At each end of its travel, a gantry carriage meets a round polyurethane buffer. The carriage is only a thin plate, lower than the buffer, which would cut into the rubber. This part gives the buffer a proper face to hit.

- Carriage plate: aluminium, 15 mm thick. Its upright end edge has two M4 threads at mid-height, 32 mm apart.
- Buffer: 40 mm in diameter. Its axis lies midway between the threads and 2.5 mm below them.
- The buffer's whole face must land on one flat face, with nothing standing proud.
- Room round the buffer's axis: 32 mm to either side, 20 mm down. Below that lie the screw heads of the buffer's stop, which the plate reaches when the buffer is fully squeezed.
- Peak force 19 kN, at 1 m/s; rare.
- Dusty workshop, no paint to chip off.
- 180 a year.

A flat plate, 50 x 40 mm, covers the 40 mm buffer completely and leaves 5 mm at either side for a carriage that runs slightly off line.

The carriage's edge backs only 15 mm of its height, so the rest must carry itself. The lower overhang is the worse one, at 15 mm. About 6.5 kN of the 19 kN lands there, 6.3 mm beyond the edge on average. With 6.35 mm of thickness that gives 41 N m on 336 mm³, or 121 MPa. S235 takes this without a lasting bend.

The two M4 screws only hold the plate in place, because the blow presses it against the carriage. Their heads are countersunk 9.4 mm wide and end 0.2 mm below the face, so they don't mark the rubber. The holes sit 2.5 mm above the middle, which centres the plate on the buffer.

It is laser cut, countersunk, tumbled and zinc plated, since zinc stays on under the blows better than paint.

The model, in build123d:

```python
"""Striker."""

from build123d import *

CLEAR = {4: 4.5, 5: 5.5, 6: 6.6, 8: 9.0, 10: 11.0, 12: 13.5}  # ISO 273 medium
BLOCK_H = 30
PLATE_T = 15
PLATE_CORNER = 3
SIDE_HOLE_Z = BLOCK_H + PLATE_T / 2
BUMPER_D = 40
BUMPER_Z = 35
STRIKER_W, STRIKER_T, STRIKER_BOLTS, STRIKER_SINK_D = 50, 6.35, 32, 9.4  # on each end of a carriage, to meet the buffer's whole face


def row(pitch, count, middle=0):
    return [middle + (k - (count - 1) / 2) * pitch for k in range(count)]


STRIKER_SCREWS = [(u, SIDE_HOLE_Z - BUMPER_Z) for u in row(STRIKER_BOLTS, 2)]


def flat_plate(width, length, thickness, radius, holes=()):
    """A plate on z = 0; holes: (diameter, points)."""
    with BuildPart() as plate:
        with BuildSketch():
            RectangleRounded(width, length, radius)
        extrude(amount=thickness)
        for d, points in holes:
            with Locations(*points):
                Hole(d / 2)
    return plate.part


with BuildPart() as striker:
    add(flat_plate(STRIKER_W, BUMPER_D, STRIKER_T, PLATE_CORNER))
    with Locations(*[(u, v, STRIKER_T) for u, v in STRIKER_SCREWS]):
        CounterSinkHole(CLEAR[4] / 2, STRIKER_SINK_D / 2, counter_sink_angle=90)

result = striker.part
```
